A safety laser scanner looks sideways from under each flank of a sweeper, and this piece holds it level; 300 are needed a year. The datum is the middle of the scanner's back face, in the plane it scans. The scanner weighs 0.7 kg, is 90 mm wide, and takes two M6 screws from behind, 30 mm fore and aft and 45 mm up. The chassis offers a crossmember whose rear face is 59.6 mm ahead, from 361 to 412 mm up, and the deck's underside at 412 mm. The rear tyre begins 140 mm behind. Nothing may hang lower than 20 mm above the scanned plane. Allow for shocks of 5 g and road spray.

The scanner hangs more than 300 mm below the chassis and must not tilt, so I use one flat plate with no joint in it. It is laser-cut from 9.53 mm S355, and painted with the chassis after welding, against road spray.

At the top the plate meets both the crossmember's rear face and the deck, and it is welded along two edges at right angles. At the bottom it widens to an 86 mm pad behind the scanner, with two 6.6 mm holes. The pad ends 25 mm above the scanned plane, so it hides nothing.

A long slot between them saves weight. Beside its wide end 32 mm of plate remains. A 5 g shock on 0.7 kg is 34 N, and on a lever of 297 mm it gives 10 N m. The plate below that end weighs 1 kg itself and adds another 10 N m. Together they give about 41 MPa sideways, against a yield strength of 355 MPa. As the piece is flat, it serves either flank.

CAD program (CadQuery, mm):

```python
"""Flank bracket. Hangs from the deck and the crossmember's rear face; y is rearward and z up."""

import math
import cadquery as cq

PLATE_10 = 9.53
CLEAR = {3: 3.4, 4: 4.5, 5: 5.5, 6: 6.6, 8: 9, 10: 11, 12: 13.5}
BELT_Z = 486
SILL_H = 76.2
CROSS = 50.8
FRAME_Z = BELT_Z + SILL_H  # top of the sills and crossmembers
CROSS_Y = (-80, 140, 440, 745, 1290, 1510)
SCANNER_SIZE, SCANNER_TOP, SCANNER_SCREWS = (90, 86, 45), 65, [(-30, 45), (30, 45)]  # its case above the hood; heights from the plane that it scans
SCAN_Z = 150  # the scanned plane over the road, low enough for a person lying there (200 mm, ISO 3691-4)
FLANK_SCANNER = (440, 830, SCAN_Z)


def on_circle(circle, angle):
    """The point at an angle on a circle (u, v, radius)."""
    u, v, radius = circle
    return u + radius * math.cos(angle), v + radius * math.sin(angle)


def lobes(plate, lower, upper):
    """Cuts the window that runs round two circles (u, v, radius) through the plate."""
    du, dv = upper[0] - lower[0], upper[1] - lower[1]
    heading = math.atan2(dv, du)
    spread = math.acos((lower[2] - upper[2]) / math.hypot(du, dv))
    start = on_circle(lower, heading - spread)
    return (
        plate.moveTo(*start)
        .lineTo(*on_circle(upper, heading - spread))
        .threePointArc(on_circle(upper, heading), on_circle(upper, heading + spread))
        .lineTo(*on_circle(lower, heading + spread))
        .threePointArc(on_circle(lower, heading + math.pi), start)
        .close()
        .cutBlind(-PLATE_10)
    )


SCANNER_PAD = (SCANNER_SIZE[0] / 2 - 2, 25, SCANNER_TOP)  # of each scanner's plate: half width, and from where to where it stands over the scanned plane

(half, low, high), front, top = SCANNER_PAD, CROSS_Y[3] + CROSS / 2 - FLANK_SCANNER[1], FRAME_Z - SCAN_Z

piece = (
    cq.Workplane("YZ")
    .polyline([(-half, low), (half, low), (half, high), (6, high + 35), (6, top), (front, top), (front, top - CROSS), (-half, high + 60)])
    .close()
    .extrude(-PLATE_10)
)
# corners of the scanner's pad, then the bend up into the hanger
piece = piece.edges("|X").filter(lambda e: e.Center().z < high + 1).fillet(8)
piece = piece.edges(cq.selectors.NearestToPointSelector((-PLATE_10 / 2, 6, high + 35))).fillet(30)

piece = lobes(piece, (-19, high + 70, 9), (-26, top - 70, 16))
piece = piece.pushPoints(SCANNER_SCREWS).circle(CLEAR[6] / 2).cutBlind(-PLATE_10)

result = piece
```
